A toy quadcopter's battery slides into its bay from the tail and must be kept down on the floor, behind a latch. This part fills the space above it and does the pressing. It sits under a flat seat, 9 mm across the body and 5 mm along it, 2.25 mm below the body's axle; the battery's top is 4.45 mm below the axle. With age the 8 mm thick battery may swell by 0.8 mm. The part must stay in place as batteries rub past. 200,000 a year.

The gap is 4.45 − 2.25 = 2.2 mm, and falls to 1.4 mm over a swollen battery. A rigid block would have to be matched to each battery. A moulded spring could follow the battery as it swells, but needs a thin arm and the tooling for it, while soft foam takes up the whole range as a plain cut pad.

A pad 3.0 mm thick is squeezed by 0.8 mm, or 27%, on a new battery and by 53% on a swollen one, so it presses in both cases.

It is cut 8 × 5 mm, which leaves 0.5 mm at each side of the seat for placing by hand. Its corners are rounded to 0.8 mm. The foam is self-adhesive sheet, cut on a steel-rule die, so it sticks to the seat without a separate glue step.

The model, in OpenSCAD:

```openscad
// Pack pad. Self-adhesive foam, which the pack squeezes by a quarter.
//
// Drawn unsqueezed, with x across the body and y along it. z = 0 is the face toward the battery, 5.25 mm below the body's axle;
// the adhesive face, z = 3, sticks to the seat.

$fn = 96;

pack_pad = [8.0, 5.0, 3.0];
pad_corner = 0.8;

module foam_pad(width, length, thickness) {
    linear_extrude(thickness)
        offset(r = pad_corner)
            square([width - 2 * pad_corner, length - 2 * pad_corner], center = true);
}

foam_pad(pack_pad[0], pack_pad[1], pack_pad[2]);
```
